- Holds the battery under a small quadcopter; the owner swaps it by hand, without tools.
- Datum: craft axis, ground at z = 0, rear toward -y.
- Battery: 30 x 52 x 12 mm, 29 g, long side along y, centred, underside at z = 18.6. It enters from the rear, where its leads leave. The frame above lets it rise 0.6 mm.
- Frame: four flat seats at z = 28, at (27.3, 21.1), (-21.1, 27.3), (-27.3, -21.1) and (21.1, -27.3), for 1.7 mm screws.
- Two 1.9 mm pegs hang from the frame at (-19.5, 8) and (19.5, -6), down to z = 25.6.
- A hard landing presses the battery down with 11 N.
- Keep at least 10 mm above the ground.
- Yearly need: 100,000.

Changing the pack by hand calls for a latch that is part of the tray. The floor is 1.4 mm thick, and two slits free a tongue 18 mm wide and 20 mm long, with a 3 mm barb behind the pack. Even with the pack lifted 0.6 mm, the barb still holds it. Four ramps let the pack ride over the barb on its way in.

A careless thumb could break the tongue, so a strap below stops it after 3.5 mm. The strain at the root is then about 1.5 x 1.4 x 3.5 / 20² = 1.8 %, which ABS stands for short use. An 18 mm opening at the front lets a thumb push the pack out.

Four ears reach the screw seats, and two tabs fit the pegs, whose uneven places allow one way round only. The tray is injection moulded, with one slide to clear the room between latch and strap.

CAD program (build123d, mm):

```python
"""Battery tray."""

import functools
import math
from build123d import *

ARM_ANGLES = {"near": 225, "right": 315, "far": 45, "left": 135}
WALL = 1.0
TRAY_CORNER_R = 0.7
DRAFT = 1
PIN_DRAFT = 0.7
SHUT_DRAFT = 3.5
CLEAR_D = 2.0
SLIP = 0.15
ARM_Z, ARM_W = 31, 3
ARM_TOP, ARM_BOTTOM = ARM_Z + ARM_W / 2, ARM_Z - ARM_W / 2
HUB_Z = ARM_TOP
JAW_T = 1.5
CLAMP_AT = (34.2, -4.4)
JAW_Z = ARM_BOTTOM - JAW_T
PEG_D, PEG_PLACES = 1.9, [(-19.5, 8), (19.5, -6)]
PACK_W = 30
PACK_L = 52
PACK_H = 12
PACK_PLAY = 0.5
FOAM = (14, 8, 3)
FOAM_SQUEEZE = 1.1
PACK_Z = HUB_Z - FOAM[2] + FOAM_SQUEEZE - PACK_H
TRAY_WALL, TRAY_FLOOR, TRAY_DRAFT = 1.1, 1.4, 0.6
TRAY_Z, TRAY_IN, TRAY_FRONT, TRAY_REAR = PACK_Z - TRAY_FLOOR, PACK_W / 2 + PACK_PLAY, PACK_L / 2 + PACK_PLAY, -PACK_L / 2
EARS = [[(16, 15.5), (28.5, 18.2), (30, 19.7), (30, 22.5), (28.5, 24), (16, 25.5)], [(16, -18), (24, -24.5), (24, -28.7), (22.5, -30.2), (18.5, -30.2), (16, -25.5)]]
EAR_T, TAB = 1.8, (7, 6)
EAR_Z, THUMB_W, THUMB_DEPTH = JAW_Z - EAR_T, 18, 14
LATCH_W, LATCH_L, LATCH_SLIT, LATCH_BARB, LATCH_RAMP, LATCH_NOSE = 18, 20, 1.5, 3, 5.5, 9
LATCH_TRAVEL, STOP_Y = 3.5, (-25.5, -20)


def tan(degrees):
    return math.tan(math.radians(degrees))


def oblong(x0, x1, y0, y1):
    return [(x0, y0), (x1, y0), (x1, y1), (x0, y1)]


def sketch(points, plane, rounds=()):
    """A polygon on the plane. rounds: (corner, radius) of each corner that is rounded."""
    with BuildSketch(plane) as drawn:
        Polygon(*points, align=None)
        for corner, radius in rounds:
            fillet(drawn.vertices().sort_by_distance(points[corner])[0], radius)
    return drawn.sketch


def turned(points, rounds=()):
    """A revolve about z, from (r, z) points."""
    with BuildPart() as feature:
        revolve(sketch(points, Plane.XZ, rounds), Axis.Z)
    return feature.part


def across(points, width):
    """A side view of (x, z) points, extruded evenly to both sides of y = 0."""
    with BuildPart() as feature:
        extrude(sketch(points, Plane.XZ.offset(width / 2)), width, dir=(0, 1, 0))
    return feature.part


def drafted(points, z0, z1, draft=DRAFT):
    """A plan at z0, extruded to z1 with its sides leaning in by the draft; a negative draft leans them out."""
    plan = sketch(points, Plane.XY.offset(z0)).face()
    if draft < 0:
        plan = Pos(0, 0, z1 - z0) * Face(plan.outer_wire().offset_2d(abs(z1 - z0) * tan(-draft), Kind.INTERSECTION))
        z0, z1 = z1, z0
    with BuildPart() as feature:
        extrude(plan if plan.normal_at().Z * (z1 - z0) > 0 else -plan, abs(z1 - z0), taper=abs(draft))
    return feature.part


def slab(x0, x1, y0, y1, z0, z1):
    return drafted(oblong(x0, x1, y0, y1), z0, z1, 0)


def post(d, z0, z1, draft=DRAFT):
    """A round of diameter d at z0 that narrows by its draft toward z1."""
    return turned([(0, z0), (d / 2, z0), (d / 2 - abs(z1 - z0) * tan(draft), z1), (0, z1)])


def at_level(edge, z):
    return all(abs((edge @ t).Z - z) < 1e-4 for t in (0, 0.5, 1))


def inside_corners(part):
    """The edges at which two faces meet in a sharp inside corner."""
    normals = {}
    for face in part.faces():
        for edge in face.edges():
            normals.setdefault(edge, []).append(face.normal_at(edge @ 0.5))
    sharp = [(edge, n[0] - n[1]) for edge, n in normals.items() if len(n) == 2 and n[0].get_angle(n[1]) > 30]
    return [edge for edge, aside in sharp if part.is_inside(edge @ 0.5 + aside * 0.02)]


TRAY_SCREWS = [tuple(Vector(CLAMP_AT).rotate(Axis.Z, a))[:2] for a in ARM_ANGLES.values()]       # each also clamps one arm


def trough(block, radius):
    """The block with its edges rounded, but for those of its top and its rear."""
    with BuildPart() as rounded:
        add(block)
        fillet([edge for edge in rounded.edges() if not at_level(edge, JAW_Z) and (edge @ 0.5).Y > TRAY_REAR], radius)
    return rounded.part


def tray_bay():
    """The battery's bay, open to the rear."""
    return trough(drafted(oblong(-TRAY_IN, TRAY_IN, TRAY_REAR - 6, TRAY_FRONT), PACK_Z, JAW_Z, -TRAY_DRAFT), TRAY_CORNER_R)


def tray_body():
    """The tray's outside, filled. Its rear face leans, since the mould shuts on it."""
    out, lean = TRAY_IN + TRAY_WALL + 0.1, (JAW_Z - TRAY_Z) * tan(SHUT_DRAFT)
    with BuildPart() as body:
        add(trough(drafted(oblong(-out, out, TRAY_REAR - 2, TRAY_FRONT + TRAY_WALL + 0.1), JAW_Z, TRAY_Z, TRAY_DRAFT), TRAY_CORNER_R + TRAY_WALL))
        add(across([(TRAY_REAR - 3, TRAY_Z), (TRAY_REAR, TRAY_Z), (TRAY_REAR - lean, JAW_Z), (TRAY_REAR - 3, JAW_Z)], 2 * PACK_W), rotation=(0, 0, 90), mode=Mode.SUBTRACT)
    return body.part


def thumb_gap():
    """The opening in the tray's front wall, through which a thumb pushes the battery out."""
    return drafted(oblong(-THUMB_W / 2, THUMB_W / 2, TRAY_FRONT - 1, TRAY_FRONT + 3), PACK_Z, JAW_Z, -SHUT_DRAFT)


def latch_slits():
    with BuildPart() as slits:
        with BuildSketch(Plane.XY.offset(TRAY_Z)):
            with Locations((0, TRAY_REAR)), GridLocations(LATCH_W + LATCH_SLIT, 0, 2, 1):
                SlotOverall(2 * LATCH_L, LATCH_SLIT, rotation=90)
        extrude(amount=TRAY_FLOOR)
    return slits.part


def latch_room(rear=STOP_Y[0] - 1):
    """The room that the latch bends into, between the tray's floor and the stop."""
    half, slope = LATCH_W / 2 + LATCH_SLIT + 0.3, (STOP_Y[1] - rear) * tan(DRAFT)
    with BuildPart() as room:
        for y, more in ((STOP_Y[1], 0), (rear, slope)):
            with BuildSketch(Plane.XZ.offset(-y)) as section:
                Polygon(*oblong(-half - more, half + more, TRAY_Z - LATCH_TRAVEL - more, TRAY_Z), align=None)
                fillet(section.vertices().group_by(Axis.Y)[0], TRAY_CORNER_R + more)
        loft(ruled=True)
    return room.part


@functools.cache
def make_tray():
    barb, back, stop = PACK_Z + LATCH_BARB, TRAY_REAR - SLIP - WALL, LATCH_W / 2 + LATCH_SLIT + TRAY_FLOOR + 0.3
    stop_z = TRAY_Z - LATCH_TRAVEL - TRAY_FLOOR
    with BuildPart() as tray:
        add(tray_body())
        # four ears under the hub's arm sockets, and two tabs for the hub's pegs
        with PolarLocations(0, 2):
            add([drafted(ear, JAW_Z, EAR_Z) for ear in EARS])
        with Locations(*PEG_PLACES):
            add(slab(-TAB[0] / 2, TAB[0] / 2, -TAB[1] / 2, TAB[1] / 2, JAW_Z - TRAY_WALL, JAW_Z))
            add(post(PEG_D + 0.4, EAR_Z, JAW_Z, 0), mode=Mode.SUBTRACT)
        # the roots of ears and tabs are rounded
        fillet([edge for edge in inside_corners(tray.part) if edge.length > EAR_T + 1], TRAY_CORNER_R)
        with Locations(*TRAY_SCREWS):
            add(post(CLEAR_D + 0.1, EAR_Z, JAW_Z, PIN_DRAFT), mode=Mode.SUBTRACT)
        add([tray_bay(), thumb_gap(), latch_slits()], mode=Mode.SUBTRACT)
        # the thumb's notch in the floor
        with BuildSketch(Plane.XY.offset(TRAY_Z)):
            with Locations((0, TRAY_FRONT)):
                RectangleRounded(THUMB_W, 2 * THUMB_DEPTH, 6)
        extrude(amount=TRAY_FLOOR, mode=Mode.SUBTRACT)
        # the latch's nose, which a finger presses down; its barb; and four ramps that the battery rides over
        add(slab(-LATCH_W / 2, LATCH_W / 2, TRAY_REAR - LATCH_NOSE, TRAY_REAR + 1, TRAY_Z, PACK_Z))
        add(drafted(oblong(-LATCH_W / 2, LATCH_W / 2, back - 0.2, TRAY_REAR - 0.1), PACK_Z, barb))
        fillet(tray.edges().sort_by_distance((0, TRAY_REAR, PACK_Z))[0], TRAY_CORNER_R)
        with GridLocations(LATCH_W / 4, 0, 4, 1):
            add(across([(back - LATCH_RAMP, PACK_Z), (back, PACK_Z), (back, barb)], WALL), rotation=(0, 0, 90))
        # a strap under the latch stops it before it is overstrained
        add(drafted(oblong(-stop, stop, *STOP_Y), TRAY_Z, stop_z) - latch_room())
        fillet([edge for edge in tray.edges().filter_by(Axis.Y) if at_level(edge, stop_z)], TRAY_CORNER_R + TRAY_FLOOR)
        fillet([tray.edges().sort_by_distance((side * stop, sum(STOP_Y) / 2, TRAY_Z))[0] for side in (-1, 1)], TRAY_CORNER_R)
    return tray.part


result = make_tray()
```
